We need a part to guide a trolley wheel sideways, because its needle bearing takes no thrust. One sits at each end of the bearing, four to a trolley, 80,000 a year.

Distances are from the face of the fixed cheek. A still inner ring, 14 mm outside, runs 20 mm from this cheek to the opposite one. The turning outer ring, 22 mm outside and 13 mm long, is centred between them. Only its steel end face near the rim may be touched, not the seal inside it. The wheel's side is at 2 mm, and its 21.975 mm bore runs straight in to the outer ring.

Hold total side play to between 0.3 and 0.5 mm, cover the seal against grit, and stop the wheel if it creeps along its bearing. Thrust reaches about 110 N, and speed 10,500 rpm. Allow for 230 °C at the rubbing face on a long ride. It is greased once, at assembly.

At 230 °C acetal, which melts at 165 °C, is out. PPS-GF40 melts at 280 °C, and at 80,000 a year it is injection moulded.

The shape is a flange with a rim standing on it. The rim is 21.6 mm outside and 18.4 mm inside, so it meets the outer ring near its edge and clears the wheel's bore by 0.19 mm when centred. Total length is 3.3 mm, which leaves 20 − 13 − 2 × 3.3 = 0.4 mm of play.

The flange is 24 mm across, wider than the wheel's bore. It covers the seal and catches the wheel if that creeps outward. It is 1.6 mm thick, which leaves at least 0.2 mm to the wheel's side.

A 14.2 mm bore lets the piece float on the inner ring. The hollow between bore and rim holds grease. Flange and rim have the same 1.6 mm wall so that they cool evenly.

CAD program (CadQuery, mm):

```python
"""Spacer. z = 0 is the face on the cheek."""

import cadquery as cq

PLATE = 4
WIDTH = 28
BEARING_W = 13
RACE_L = WIDTH - 2 * PLATE
SPACER_D = 24
SPACER_BORE, SPACER_WALL, SPIGOT_D, SIDE_PLAY = 14.2, 1.6, 21.6, 0.4
SPACER_L = (RACE_L - BEARING_W - SIDE_PLAY) / 2


def ring(outside, bore, length):
    return cq.Workplane("XY").circle(outside / 2).circle(bore / 2).extrude(length)


spacer = ring(SPACER_D, SPACER_BORE, SPACER_WALL).union(
    ring(SPIGOT_D, SPIGOT_D - 2 * SPACER_WALL, SPACER_L)
)

# the two roots of the spigot, inside and outside
result = (
    spacer.edges("%CIRCLE")
    .edges("not >Z")
    .filter(lambda e: SPIGOT_D / 2 - SPACER_WALL - 0.1 < e.radius() < SPIGOT_D / 2 + 0.1)
    .fillet(SPACER_WALL / 4)
)
```
